A hand punch makes rivet holes in 0.4 mm mild steel, and this part is the lower cutting edge.

It sits in an aluminium arm with a reamed hole of 10.000 to 10.015 mm, 11 mm deep, that opens to 13 mm beyond. Take the flat face round that hole as datum. The opposite arm's face is 24 mm away, and the part has to go in through that gap. A 10 mm bore runs through the opposite arm in line with the hole, and stays empty until this part is in. At least 10 mm must stay free between the cutting edge and the opposite face, and an 8 mm folded lip on the sheet must be able to hang beside the part.

The round point is 3.32 mm across, with a roof-shaped tip 0.35 mm high. At the end of its stroke the ridge stands 10.8 mm from the datum. Slugs must leave through the hole.

The cut presses with 1,440 N toward the datum. The tool works overhead at up to 40 °C, and this part must never drop out. Yearly need: 6,000.

The cutting face stands 13 mm from the datum. That leaves 11 mm for the sheet, room for the lip beside the die, and 2.2 mm of entry for the point.

The bore is 3.40 mm, which gives 0.04 mm a side, a tenth of the sheet. It stays straight for only 1.5 mm. The point's lowest corners enter 1.9 mm, so each slug is pushed into the 4.5 mm relief.

A 14.5 mm shoulder takes the cut at about 17 MPa on the aluminium. The shank only has to stop the die falling out. It is ground to s6, drawn at 10.028 mm, so at least 0.008 mm of interference remains at the loose end, less about 0.002 mm at 40 °C. A tapered lead starts it straight, and an undercut lets the shoulder seat. With a 9 mm shank the die is 22 mm long and passes the 24 mm gap.

Tool steel O1 is turned, hardened to about 59 HRC, ground on shank, land and face, and blackened.

The model, in CadQuery:

```python
"""Die. Along z, from the shoulder; the cutting face is on top."""

import math
import cadquery as cq

SEAT_D = 10
LAND_D, LAND_L, RELIEF_D, RELIEF_POINT = 3.4, 1.5, 4.5, 140
DIE_D, DIE_L, CHAMFER = 14.5, 13, 0.5
DIE_SHANK_D = SEAT_D + 0.028  # ground to s6, so that it stays tight in a warm aluminium seat
DIE_SHANK_L, LEAD_L, LEAD = 9, 1.5, 0.3  # pressed in by a hollow drift through the empty bore in the opposite arm
UNDERCUT_D, UNDERCUT_W = 9.4, 1.5  # lets the shoulder seat


def tan(degrees):
    return math.tan(math.radians(degrees))


shank, land = DIE_SHANK_D / 2, DIE_L - LAND_L
die = (
    cq.Workplane("XZ")
    .polyline([
        (RELIEF_D / 2, -DIE_SHANK_L),
        (shank - LEAD, -DIE_SHANK_L),
        (shank, LEAD_L - DIE_SHANK_L),
        (shank, -UNDERCUT_W),
        (UNDERCUT_D / 2, -UNDERCUT_W),
        (UNDERCUT_D / 2, 0),
        (DIE_D / 2, 0),
        (DIE_D / 2, DIE_L - CHAMFER),
        (DIE_D / 2 - CHAMFER, DIE_L),
        (LAND_D / 2, DIE_L),
        (LAND_D / 2, land),
        (RELIEF_D / 2, land - (RELIEF_D - LAND_D) / 2 / tan(RELIEF_POINT / 2)),
    ])
    .close()
    .revolve(360, (0, 0, 0), (0, 1, 0))
)

result = die
```
